Two carbon blades have to be joined to a drone's motor so that each can swing on its own pin.

Datum: the motor's top face, on the rotor's axis. The motor has a pilot 10 mm in diameter and 2 high, and four M3 threads on a 20 mm circle. It gives up to 1.8 N m and turns at 3,100 rpm under load. The pins stand 27 mm either side of the axis. They are 6 mm stainless, 0.015 oversize at the lower end, pressed in from the motor's side up to a flange 9 mm across and 1 thick. Blade roots are 6 mm thick and 20 wide, and begin 17 mm from the axis, with a 0.8 mm washer above and below. A 3 mm plate on top steadies the pins' upper ends; the motor screws pass through it.

Each blade pulls outward with 500 N. Eight per aircraft, 480 a year.

The height adds up from the stack: 5 mm of stem under the yoke, where the pins' flanges have room, a 4 mm yoke, then 7.6 for root and washers, 16.6 in all. The central stem is 26 mm across, which leaves 4 mm to the blade roots, and has a 10 mm bore for the pilot and four holes for the motor screws.

The blades' pull hardly loads it. Half of 500 N on a 6 x 4 mm eye is 10 MPa. The pressed pin matters more: 0.015 mm of interference puts about 120 MPa of hoop stress round the hole, all the time. So the eyes are 20 mm across and the material is 7075, which keeps a wide margin for fatigue.

It is milled flat from plate, motor side first. Pilot bore, seating face and pin holes share that set-up, so the rotor runs true. The pin holes are H6 and masked for anodising, to keep the press fit.

CAD program (build123d, mm):

```python
"""Propeller hub."""

import math
from build123d import *

CLEAR = {2: 2.2, 3: 3.4, 4: 4.5, 6: 6.6}
PROP_PCD = 20
PILOT_D = 10
BLADE_BOLT_X = 27
YOKE_END_R = 10
STEM_D = 26
STEM_H = 5
YOKE_T = 4
ROOT_T = 6
WASHER_T = 0.8
BLADE_PIN_D = 6
PROP_HUB_H = STEM_H + YOKE_T + ROOT_T + 2 * WASHER_T
UP = (Align.CENTER, Align.CENTER, Align.MIN)
FLIP = Rot(180, 0, 0)


def polar(r, angle):
    return r * math.cos(math.radians(angle)), r * math.sin(math.radians(angle))


def outline(*corners):
    """A face through (x, y) or (x, y, radius) corners."""
    points, ends = [Vector(*c[:2]) for c in corners], []
    for k, corner in enumerate(corners):
        p, r = points[k], corner[2] if len(corner) > 2 else 0
        a, b = (points[k - 1] - p).normalized(), (points[(k + 1) % len(points)] - p).normalized()
        half = math.radians(a.get_angle(b)) / 2
        ends.append((p + a * (r / math.tan(half)), p + (a + b).normalized() * (r / math.sin(half) - r), p + b * (r / math.tan(half))) if r else (p, None, p))
    edges = []
    for (first, middle, last), following in zip(ends, ends[1:] + ends[:1]):
        edges += [Edge.make_three_point_arc(first, middle, last)] if middle is not None else []
        edges.append(Edge.make_line(last, following[0]))
    return Face(Wire(edges))


def belt(*wheels):
    """The face inside a belt that runs anticlockwise round circles (x, y, r); it passes behind those with a negative r."""
    spans = []
    for (x0, y0, r0), (x1, y1, r1) in zip(wheels, wheels[1:] + wheels[:1]):
        turn = math.degrees(math.atan2(y1 - y0, x1 - x0) - math.acos((r0 - r1) / math.hypot(x1 - x0, y1 - y0)))
        spans.append((Vector(x0, y0) + Vector(*polar(r0, turn)), Vector(x1, y1) + Vector(*polar(r1, turn))))
    edges = []
    for (start, end), following in zip(spans, spans[1:] + spans[:1]):
        edges += [Edge.make_line(start, end), Edge.make_tangent_arc(end, (end - start).normalized(), following[0])]
    return Face(Wire(edges))


def spun(*corners):
    """A turned solid about z, from (radius, z) corners."""
    return Solid.revolve(Plane.XZ * outline(*corners), 360, Axis.Z)


def bored(d, deep, lead_in=0):
    """Cuts a flat-bottomed or through hole down from each active location."""
    mouth = [(d / 2, -lead_in), (d / 2 + lead_in, 0)] if lead_in else [(d / 2, 0)]
    add(spun((0, 0), (0, -deep), (d / 2, -deep), *mouth), mode=Mode.SUBTRACT)


def yoke_plan():
    return belt((BLADE_BOLT_X, 0, YOKE_END_R), (0, 0, STEM_D / 2 + 0.5), (-BLADE_BOLT_X, 0, YOKE_END_R), (0, 0, STEM_D / 2 + 0.5))


with BuildPart() as hub:
    Cylinder(STEM_D / 2, PROP_HUB_H, align=UP)
    with BuildSketch(Plane.XY.offset(STEM_H)):
        add(yoke_plan())
    extrude(amount=YOKE_T)
    with Locations(FLIP):
        bored(PILOT_D, PROP_HUB_H, 0.3)
    with Locations((0, 0, PROP_HUB_H)):
        with PolarLocations(PROP_PCD / 2, 4, 45):
            bored(CLEAR[3], PROP_HUB_H)
    with Locations(Pos(0, 0, STEM_H) * FLIP), GridLocations(2 * BLADE_BOLT_X, 0, 2, 1):
        bored(BLADE_PIN_D, YOKE_T, 0.3)

result = hub.part
```
